Beside a toy car's right front wheel, a hub that turns and an eye that stands still share one fixed cross axle, 4.2 mm apart. This part keeps the two from touching. It has to stay put on the axle, which is 4.74 mm over its tips with 1.8 mm arms, and give the hub a small face to run against; the hub's end is 7.2 mm across, with a round bore that opens to 5.6 mm. A child threads it on by hand. 100,000 a year, for dry rooms.

The gap leaves room for a ring 3.8 mm long, with 0.4 mm of play in all, so the wheel turns freely but can't wander far.

So short a part has little length to grip with. Its cross hole is 4.68 mm in the middle and opens only to 4.72 mm at its ends, which is still tighter than the axle. It therefore holds over its whole length.

Outside it is 7.4 mm across, and its edges are bevelled by about 0.4 mm. That leaves an end face of 6.6 mm, wider than the 5.6 mm mouth of the hub's bore, so the hub can't ride over it. The small contact radius also keeps the friction on the wheel low. ABS is good enough for such light rubbing. The ring is the same from both sides, so it can't be put on the wrong way round.

The model, in CadQuery:

```python
"""Half bush."""

from math import radians, tan
import cadquery as cq

PITCH = 8
PLAY = 0.1  # each piece stays this far inside its cell of the grid
BEAM_W = 7.4
DRAFT, BORE_DRAFT = 1, 0.6
SOCKET_D, SOCKET_ARM = 4.68, 1.84  # grips the tips of the cross


def lean(height, angle=DRAFT):
    return height * tan(radians(angle))


def cross(across, arm):
    section = (
        cq.Sketch()
        .rect(across + 1, arm)
        .rect(arm, across + 1)
        .clean()
        .vertices(cq.selectors.BoxSelector((-arm, -arm, -1), (arm, arm, 1)))
        .fillet(0.4)
        .reset()
        .circle(across / 2, mode="i")
    )
    return section.faces().val().outerWire()


def axle_hole(half=PITCH / 2):
    """Along z: tightest at z = 0, and opening toward its mouths."""
    wider = 2 * lean(half, BORE_DRAFT)
    mouth, waist = cross(SOCKET_D + wider, SOCKET_ARM + wider), cross(SOCKET_D, SOCKET_ARM)
    sections = [mouth.translate(cq.Vector(0, 0, -half)), waist, mouth.translate(cq.Vector(0, 0, half))]
    return cq.Workplane(obj=cq.Solid.makeLoft(sections, True))


outline = [(BEAM_W / 2, 0), (BEAM_W / 2 - lean(1.5), 1.5), (BEAM_W / 2 - 0.4, PITCH / 4 - PLAY)]

half = outline[-1][1]
result = (
    cq.Workplane("XZ")
    .polyline([(0, -half), *[(r, -z) for r, z in outline[:0:-1]], *outline, (0, half)])
    .close()
    .revolve(360, (0, 0, 0), (0, 1, 0))
    .cut(axle_hole(half + PLAY))
)
```
